Clamp the outer ring of a 6209 bearing (45 × 85 × 19) into a motor's front bracket, from behind. Take the ring's rear face as datum; it stands 0.15 mm proud of the bracket.

Four M4 screws come through the bracket from the front, on radius 47 at the diagonals, and end 4 mm behind the datum. They are tightened from the front, with nothing held behind. Two 2.5 mm spring pins to ISO 8752 on radius 45.5, at 0 and 180 degrees, stand 3.5 mm out of the bracket to hold the part in place meanwhile.

The shaft pushes rearward with up to 490 N. The bearing's inner ring and seal turn or lie inside 73 mm diameter. Copper winding ends start 6 mm behind the datum from radius 52 outward, with 3 mm gaps on the diagonals. Each of the twelve coils has a straight inner side, and its end is rounded to 6.5 mm toward the gaps; keep 3 mm from the copper. One per motor, 3,000 yearly.

A flat plate does this, because the bearing stands proud and is clamped before the plate can meet the bracket. I laser-cut it from 4 mm S235, then drill and tap it; zinc keeps rust off.

The 77 bore clears the seal and still laps the outer ring by about 3 mm after the ring's chamfer. The plate is 98 across, which keeps its edge 3 mm inside the copper. Four ears of 12 mm diameter reach out on the diagonals, to radius 53, and give the M4 threads metal all round. They are too wide for the gaps between coils, but they stay 2 mm in front of the copper and 0.6 mm inside the coils' straight sides; with the rounded ends, that leaves about 3 mm.

The threads are in the plate itself, so no nuts have to be held behind it. They run through all 4 mm, one screw diameter. At 490 N each carries only 123 N beyond its clamping load. Two holes over the pins keep the plate lined up while the screws find their threads. They are 3.1 across, because a 2.5 spring pin is 2.8 to 2.9 across when free, and the end that stands out of the bracket springs back toward that. A 2.7 hole would be up to 0.2 mm too tight; 3.1 leaves at least 0.2 mm of play.

CAD program (build123d, mm):

```python
"""Bearing retainer."""

from math import hypot
from build123d import *

KEEP_R = 47
RETAINER_D, RETAINER_BORE, RETAINER_EAR_D, RETAINER_T = 98, 77, 12, 4
RETAINER_PIN = (2.5, 8)
RETAINER_PIN_R = 45.5
RETAINER_PIN_PLAY = 0.6  # over the nominal size: the pin's free end springs out to as much as 2.9

with BuildPart() as part:
    with BuildSketch() as sketch:
        Circle(RETAINER_D / 2)
        with PolarLocations(KEEP_R, 4, 45):
            Circle(RETAINER_EAR_D / 2)
        fillet(sketch.vertices().filter_by(lambda v: abs(hypot(v.X, v.Y) - RETAINER_D / 2) < 0.01 and min(abs(v.X), abs(v.Y)) > 1), 4)
        Circle(RETAINER_BORE / 2, mode=Mode.SUBTRACT)
    extrude(amount=RETAINER_T)
    with PolarLocations(KEEP_R, 4, 45):
        Hole(2)
    with PolarLocations(RETAINER_PIN_R, 2):
        Hole((RETAINER_PIN[0] + RETAINER_PIN_PLAY) / 2)

result = part.part
```
